Eight needle rollers carry a caster's wheel, and a cage must keep them apart and parallel. It is built as two equal halves that meet in the wheel's middle plane; this part is one half.

The rollers are 3 mm in diameter and 29.8 mm long, with 0.3 mm chamfers at their ends. They run between a fixed sleeve, 15 mm outside, and a hub tube with a 21.4 mm bore, so their circle is 18.2 mm across. Nylon collars close the hub 18 mm or a little more from the middle plane on each side.

The rollers are laid in by hand before the halves are closed. The closed bearing is then handled loose, without the sleeve, and no roller may fall out. The halves must hold together without screws or glue.

The cage carries no wheel load. It turns slowly, in grease. 400,000 halves a year, from moulds without slides.

With no wheel load and slow running in grease, moulded nylon (PA6) is enough. The mould opens along the axis, so the roller pockets do too, and slides aren't needed.

The wall is 2.5 mm thick at the middle plane, in a gap of 3.2 mm, and stays clear of sleeve and tube. The end ring reaches 17.7 mm out, just short of the collars.

Each half pocket is 15.1 mm deep and 3.15 mm wide at its floor, and widens by 0.6 degrees a side as draft. Two pockets together are 0.4 mm longer than a roller. The 0.6 mm fillets at their floors stop its chamfered ends about 0.05 mm early on each side, so about 0.3 mm of end play is left. The slots through the wall are only about 2.2 to 2.6 mm wide, so a 3 mm roller can't fall in or out when the sleeve is missing.

Between the pockets, the bars end by turns in a peg and a hole. Four 1.25 mm pegs press into the other half's 1.2 mm holes, so one mould makes both halves.

CAD program (FreeCAD, mm):

```python
"""Roller cage. Half a cage: a ring with hollow-flanked bars, which end by turns in a peg and in a hole for the other half's."""

import math
import FreeCAD as App
import Part
from FreeCAD import Vector

SLEEVE_D = 15
TUBE_BORE = 21.4
ROLLERS, ROLLER_D, ROLLER_L = 8, 3, 29.8  # DIN 5402 needle rollers
ROLLER_CIRCLE_R = (SLEEVE_D + TUBE_BORE) / 4
CAGE_WALL, CAGE_L, DRAFT = 2.5, 35.4, 0.6  # two like halves close over the rollers
POCKET_D, POCKET_L, POCKET_MOUTH = ROLLER_D + 0.15, ROLLER_L + 0.4, 2.2  # at the floor; the mouths hold the roller in
POCKET_FILLET = 0.6
PEG_D, PEG_L, PEG_GRIP = 1.2, 2.5, 0.05

inner, outer = ROLLER_CIRCLE_R - CAGE_WALL / 2, ROLLER_CIRCLE_R + CAGE_WALL / 2
flare = POCKET_L / 2 * math.tan(math.radians(DRAFT))


def rectangle(length, width, z):
    x, y = length / 2, width / 2
    return Part.makePolygon([Vector(-x, -y, z), Vector(x, -y, z), Vector(x, y, z), Vector(-x, y, z), Vector(-x, -y, z)])


def polar_array(shape, start, count):
    return [shape.rotated(Vector(0, 0, 0), Vector(0, 0, 1), start + i * 360 / count) for i in range(count)]


pocket = Part.makeLoft(
    [
        rectangle(2 * CAGE_WALL + 2 * flare, POCKET_MOUTH + 2 * flare, 0),
        rectangle(2 * CAGE_WALL, POCKET_MOUTH, POCKET_L / 2),
    ],
    True,
)
pocket = pocket.fuse(Part.makeCone(POCKET_D / 2 + flare, POCKET_D / 2, POCKET_L / 2)).removeSplitter()
floor_edges = [e for e in pocket.Edges if e.CenterOfMass.z > POCKET_L / 2 - 0.001]
pocket = pocket.makeFillet(POCKET_FILLET, floor_edges)
pockets = polar_array(pocket.translated(Vector(ROLLER_CIRCLE_R, 0, 0)), 180 / ROLLERS, ROLLERS)

peg = Part.makeCylinder((PEG_D + PEG_GRIP) / 2, 2 * PEG_L, Vector(ROLLER_CIRCLE_R, 0, -PEG_L))
pegs = polar_array(peg, 0, ROLLERS // 2)

peg_hole = Part.makeCylinder(PEG_D / 2, PEG_L + 0.5, Vector(ROLLER_CIRCLE_R, 0, 0))
peg_holes = polar_array(peg_hole, 360 / ROLLERS, ROLLERS // 2)

profile = Part.makePolygon([
    Vector(inner, 0, 0),
    Vector(outer, 0, 0),
    Vector(outer + flare, 0, POCKET_L / 2),
    Vector(outer, 0, CAGE_L / 2),
    Vector(inner, 0, CAGE_L / 2),
    Vector(inner - flare, 0, POCKET_L / 2),
    Vector(inner, 0, 0),
])
cage = Part.Face(profile).revolve(Vector(0, 0, 0), Vector(0, 0, 1), 360)
cage = cage.rotated(Vector(0, 0, 0), Vector(0, 0, 1), 180 / ROLLERS)  # the seam falls in a pocket, not on a bar
cage = cage.cut(pockets).fuse(pegs)
peg_edges = [e for e in cage.Edges if e.CenterOfMass.z < -PEG_L + 0.001]
cage = cage.makeChamfer(0.2, peg_edges).cut(peg_holes)

result = cage
Part.show(result)
```
